120,000 elbow pieces a year, two per toy robot. The piece is fixed in the forearm and lets it bend forward by 45° on the upper arm. Datum is the middle of the elbow's axis, which runs across the arm.

The upper arm closes round the axis in two halves, with 5.2 mm bores that end 11.4 mm from the middle. Its inner faces are 9.2 mm from the middle. A rubber ring of 5 mm bore and 1.5 mm cord goes in on each side and must be squeezed to 1.2 mm. The upper arm's rear edge lies about 6 mm below the axis. Its front edge rises from 5.5 mm below, at the middle, to 3.7 mm above at 12.7 mm ahead. These edges are the stops for straight and bent.

The forearm also closes in two halves. Its end wall lies 13.5 to 15.3 mm below the axis and has a hexagonal hole, 19.7 mm over corners. The piece must neither turn nor pull out there.

Forearm and hand load the joint with about 0.012 N m. The piece is seen as a dark ball.

Both neighbours close round this piece, so it needs no fasteners. It is one injection moulding in black ABS. The mould parts along the arm's seam plane, and a slide from below hollows it out. ABS should stay within about 3.5 mm, or it sinks where it is seen. A slide of 5.6 mm radius at the axis would leave 4.7 mm at the ball's front and rear. So it has 6.8 mm there, with a domed end of the same radius, and leaves 3.5 mm. From the axis it widens evenly to 6.9 mm at 10 mm below, so that it can be drawn out. Flats on it, 5.6 mm from the middle, keep 2.4 mm of wall round the trunnions and end in the collar, 8 mm below the axis. A plain collar would still be 5.6 mm thick round this slide, so it has a groove all round, 3 mm deep, from 8.3 to 11.3 mm below the axis, which leaves 2.6 mm. Only the trunnions are thicker than 3.5 mm, and they are hidden. The ball's wall thins to 1.4 mm where it meets the collar, so the gate belongs on top of the ball, inside the upper arm, to feed the thick wall first.

The ball has a radius of 10.3 mm and is cut flat 8 mm from the middle on each side. With the upper arm's faces at 9.2 mm, that squeezes the rings to 1.2 mm. Trunnions of 5 mm reach 11.2 mm out and have 0.2 mm of play.

Below the ball a collar of 12.5 mm radius starts 6 mm under the axis. It lands on the upper arm's rear edge when the arm is straight. At 45° its front rim meets the raised front edge.

Next comes a hexagon, 19.6 mm over corners, which stops the forearm from twisting. A flange of 10.8 mm radius behind the end wall keeps it from pulling off. The flange's faces taper so that they leave the mould.

The part in build123d (millimetres):

```python
"""Elbow. The origin is the middle of its axis, which runs along x; the front is -y, and the forearm lies toward -z."""

import math
from build123d import *

WALL = 1.8
FOREARM = [(-67, 16.2), (-57, 17.3), (-49, 18.6), (-38, 19.8), (-27, 18.3), (-18.5, 15.2), (-16.5, 14.5), (-13.5, 13)]  # below the elbow: station, half width
ELBOW_R, BAND_R, BAND_TOP = 10.3, 12.5, -6  # the black ball and the band below it
TRUNNION_D, TRUNNION_END, ELBOW_FACE, ELBOW_KEY = 5, 11.2, 8, 19.6


def lifted(axis, level, point):
    """A point of a plane square to the axis: (y, z) for x, (x, z) for y, (x, y) for z."""
    k = "xyz".index(axis)
    return Vector(*point[:k], level, *point[k:])


def grown(points, by):
    """A polygon with every side moved outward."""
    turn = math.copysign(1, sum(a[0] * b[1] - b[0] * a[1] for a, b in zip(points, [*points[1:], points[0]])))
    out = []
    for a, b, c in zip([points[-1], *points], points, [*points[1:], points[0]]):
        m, n = (Vector(q[1] - p[1], p[0] - q[0]).normalized() * turn for p, q in ((a, b), (b, c)))
        shift = (m + n) * (by / (1 + m.dot(n)))
        out.append((b[0] + shift.X, b[1] + shift.Y, *(r + by if r + by > 0.2 else 0.2 for r in b[2:])))
    return out


def outline(axis, level, points):
    """A closed wire through (u, v) or (u, v, corner radius)."""
    spots, ends = [lifted(axis, level, p[:2]) for p in points], []
    for k, p in enumerate(points):
        back, on = ((spots[i] - spots[k]).normalized() for i in (k - 1, (k + 1) % len(points)))
        half = math.radians(back.get_angle(on)) / 2
        r = p[2] if len(p) > 2 else 0
        crown = (back + on).normalized() * (r / math.sin(half) - r) if r else Vector()
        ends.append((spots[k] + back * (r / math.tan(half)), spots[k] + crown, spots[k] + on * (r / math.tan(half)), r))
    edges = []
    for (a, m, b, r), after in zip(ends, [*ends[1:], ends[0]]):
        edges += ([Edge.make_three_point_arc(a, m, b)] if r else []) + [Edge.make_line(b, after[0])]
    return Wire(edges)


def prism(axis, start, end, points, draft=0.0):
    """An outline drawn along an axis from start to end; with draft it widens on its way."""
    if draft:
        far = grown(points, abs(end - start) * math.tan(math.radians(draft)))
        return Solid.make_loft([outline(axis, start, points), outline(axis, end, far)], ruled=True)
    return Solid.extrude(Face(outline(axis, start, points)), lifted(axis, end - start, (0, 0)))


def polar(centre, r, angle):
    return centre[0] + r * math.cos(math.radians(angle)), centre[1] + r * math.sin(math.radians(angle))


def hexagon(r):
    return [polar((0, 0), r, 90 + 60 * k) for k in range(6)]


def ball(at, r, way=(0, 1, 0), seam=(0, 0, -1)):
    return Solid.make_sphere(r, Plane(at, x_dir=seam, z_dir=way))


def turned(profile, axis="z"):
    """A round body from (radius, station) points, with its seam in the plane y = 0."""
    points = [(r, s) if axis == "z" else (s, r) for r, s in profile]
    return Solid.revolve(Face(outline("y", 0, points)), 360, Axis.Z if axis == "z" else Axis.X)


def elbow_core():
    """The slide from below: its end is domed, and flats keep the wall round the trunnions."""
    dome = [polar((0, 0), 6.8, angle) for angle in (75, 60, 45, 30, 15, 0)]
    flats = [prism("z", -8, 8, [(s * 5.7, -9), (s * 9, -9), (s * 9, 9), (s * 5.7, 9)], 0.55) for s in (-1, 1)]
    return turned([(0, 6.8), *dome, (6.9, -10), (7.4, -40), (0, -40)]).cut(*flats)


top, neck = FOREARM[-1][0], FOREARM[-1][0] - WALL - 0.35
groove = [(BAND_R, -8.3), (BAND_R - 3, -8.46), (BAND_R - 3, -11.14), (BAND_R, -11.3)]  # keeps the band from sinking; its sides taper by 3 degrees
with BuildPart() as part:
    add(ball((0, 0, 0), ELBOW_R, (1, 0, 0)) & turned([(0, -ELBOW_FACE - 0.16), (12, 0.46 - ELBOW_FACE), (12, ELBOW_FACE - 0.46), (0, ELBOW_FACE + 0.16)], "x"))
    add(turned([(0, -TRUNNION_END - 0.1), (TRUNNION_D / 2, -TRUNNION_END), (TRUNNION_D / 2, TRUNNION_END), (0, TRUNNION_END + 0.1)], "x"))
    add(turned([(0, BAND_TOP + 0.3), (BAND_R - 0.6, BAND_TOP - 0.32), (BAND_R, BAND_TOP - 1), *groove, (BAND_R, top + 0.35), (0, top - 0.3)]))
    add(prism("z", top + 1, neck - 0.6, [(b, a) for a, b in hexagon(ELBOW_KEY / 2)]))
    add(turned([(0, neck + 0.5), (ELBOW_KEY / 2 + 1, neck - 0.08), (ELBOW_KEY / 2 + 1, neck - 1.4), (0, neck - 2)]))
    add(elbow_core(), mode=Mode.SUBTRACT)

result = part.part
```
